- Supports a stone top beside its basin: a packing strip stands on this piece, which hangs on the side of a partition.
- Datum: the partition's side face and top edge.
- Partition: 15 mm thick, 538 mm long between a front and a rear rail. It has three 4.5 mm holes, 15 mm below the top, at the middle and 200 mm to each side, for 4 × 40 mm screws.
- Packing: 28 mm wide, 16 to 44 mm out from the face, its underside level with the partition's top. The basin's rim keeps it from coming closer.
- Drawer boxes pass 69 mm below the top edge.
- Load: 1,000 N down on the packing.
- Hidden; damp air.
- 1,200 a year, two per cabinet.

The packing's middle stands 30 mm off the partition, so the load tries to peel this piece away: 1,000 × 0.030 = 30 Nm. A solid bar glued along its whole length answers that more simply than brackets.

It is 46 mm wide, which covers the packing's outer edge with 2 mm to spare, and 30 mm high, which leaves 39 mm above the drawer boxes. The eased edges leave 28 mm of that height for the glue. Even if only 200 mm of the glue line resists the peeling, the stress is 30,000 / (200 × 28² / 6) = 1.15 MPa.

Three screws clamp the joint while the glue sets and back it up later. They enter 25 mm, so the 2.8 mm pilot holes are 27 mm deep.

The length is 536 mm, 1 mm short at each end, so that it drops in after the frame is closed. It is sawn from maple, bored and painted, with its glue faces masked: the one against the partition and the top, where the packing is glued. The partition's side is left bare there too, since glue on paint holds no better than the paint.

The model, in CadQuery:

```python
"""Ledger. Glued and screwed along a partition, it carries the inner packing clear of the basin's rim.

The origin is the middle of the bar: its face at y = 23 lies against the partition's side, and its top at z = 15 is level with the partition's top edge.
"""

import cadquery as cq

CASE_D = 608
LEG = 50
REVEAL, EASE = 2, 1
FRAME_H = 30
RAIL_T = 22
LEDGER_SCREWS = (-200, 0, 200)
FRAME_D = LEG - 2 * REVEAL
REAR_IN = RAIL_T / 2  # the rear rails lie flush with the legs and bear on the wall
REAR_Y = CASE_D - REAR_IN
INSIDE_FRONT, INSIDE_REAR = LEG - REVEAL, REAR_Y - RAIL_T / 2
INSIDE_D = INSIDE_REAR - INSIDE_FRONT
GAP = 2


def bar(length, wide, high, ease=EASE):
    """Planed stock along x, with eased edges."""
    return cq.Workplane("XY").box(length, wide, high).edges("|X").fillet(ease)


result = (
    bar(INSIDE_D - GAP, FRAME_D, FRAME_H)
    .faces(">Y")
    .workplane()
    .pushPoints([(x, 0) for x in LEDGER_SCREWS])
    .hole(2.8, 27)
)
```
